Behind the crane's chassis hang two counterweights and the driver's step. I need the upright member that carries them, one each side. Places are x forward of the slewing axis and z above the floor, in mm.

- Chassis: a flat side wall starting at x = −835 and running forward, with two holes for M16 at (−800, 268) and (−725, 268). A deck overhangs that wall, with its rear edge at x = −835 and its underside at z = 322.
- Pan under the counterweights: top face at z = 220 from x = −865 back to −1030, then rising rearward at 30°.
- Step: underside at z = 340, with M6 screws from above at x = −1140 and −900.

There is 70 mm between the chassis wall and the counterweight. Each side carries an 86 kg counterweight centred near x = −935, and perhaps a 100 kg driver at x = −1100. Outdoors, 120 a year.

One upright plane beside the chassis wall meets both the pan and the step, so a single flat plate can join them. It is laser-cut from 12 mm S235 and painted.

The lower edge follows the pan: level at z = 220, then up the 30° slope for 205 mm, which gives a long weld. The upper edge is level at z = 340 under the step. At x = −847 it drops to 314, so the front part passes under the deck with 8 mm to spare.

Two 17.5 mm holes take the M16 bolts. Counterweight and driver give 146 + 331 = 477 N·m about the middle of the bolts, or 6.4 kN on each over their 75 mm spacing; with the weight itself, the rear one takes 7.3 kN. The plate bends most at the rear bolt, where the levers are 135 and 300 mm: 114 + 294 = 408 N·m, which in its 94 mm depth is about 23 MPa.

The 12 mm also lets the step's M6 screws be tapped straight into the upper edge, 14 mm deep. The plate is flat, so the same piece serves both sides.

The part in FreeCAD (millimetres):

```python
"""Carrier web."""

import math
import FreeCAD as App
import Part
from FreeCAD import Vector

DOWN = Vector(0, 0, -1)
PITCH = {3: 0.5, 4: 0.7, 5: 0.8, 6: 1, 8: 1.25, 10: 1.5, 12: 1.75, 16: 2, 20: 2.5}  # ISO 261 coarse
CLEAR = {3: 3.4, 4: 4.5, 5: 5.5, 6: 6.6, 8: 9, 10: 11, 12: 13.5, 16: 17.5, 20: 22}  # ISO 273 medium
DECK_X = (-835, -200)
PAN_Z = 220
PAN_X = (-1030, -865)
PAN_SLOPE = 30
CARRIER_T, CARRIER_BOLTS = 12, [(-800, 268), (-725, 268)]
STEP_Z = 340
STEP_SCREW_X = (-1140, -900)


def polar(r, angle, at=(0, 0)):
    return at[0] + r * math.cos(math.radians(angle)), at[1] + r * math.sin(math.radians(angle))


def corner(before, at, after, r):
    """Where an arc of radius r leaves, halves and rejoins the corner at."""
    a, b = (before - at).normalize(), (after - at).normalize()
    half = a.getAngle(b) / 2
    inward = (a + b).normalize()
    centre = at + inward * (r / math.sin(half))
    return at + a * (r / math.tan(half)), centre - inward * r, at + b * (r / math.tan(half))


def outline(points, y):
    """A face through (x, z) corners at y; a third number rounds that corner."""
    spots = [Vector(p[0], y, p[1]) for p in points]
    runs = [corner(spots[k - 1], spots[k], spots[(k + 1) % len(spots)], p[2]) if p[2:] else (spots[k],) for k, p in enumerate(points)]
    edges = []
    for run, following in zip(runs, runs[1:] + runs[:1]):
        if len(run) == 3:
            edges.append(Part.Arc(*run).toShape())
        if (following[0] - run[-1]).Length > 1e-6:
            edges.append(Part.LineSegment(run[-1], following[0]).toShape())
    return Part.Face(Part.Wire(edges))


def drill(shape, d, places, way, depth):
    return shape.cut([Part.makeCylinder(d / 2, depth, at, way) for at in places])


def tap(shape, d, places, way, depth):
    """Blind threads, drilled three pitches deeper."""
    pitch = PITCH[d]
    shape = drill(shape, d, places, way, depth)
    return drill(shape, d - pitch, places, way, depth + 3 * pitch)


rear = polar(205, 180 - PAN_SLOPE, (PAN_X[0], PAN_Z))
profile = outline([rear, (rear[0], STEP_Z), (DECK_X[0] - 12, STEP_Z, 5), (DECK_X[0] - 12, 314, 6), (-690, 314, 15), (-690, PAN_Z, 15), (PAN_X[0], PAN_Z, 20)], -CARRIER_T / 2)
part = profile.extrude(Vector(0, CARRIER_T, 0))
part = drill(part, CLEAR[16], [Vector(x, -CARRIER_T, z) for x, z in CARRIER_BOLTS], Vector(0, 1, 0), 2 * CARRIER_T)
part = tap(part, 6, [Vector(x, 0, STEP_Z) for x in STEP_SCREW_X], DOWN, 14)

result = part.removeSplitter()
Part.show(result)
```
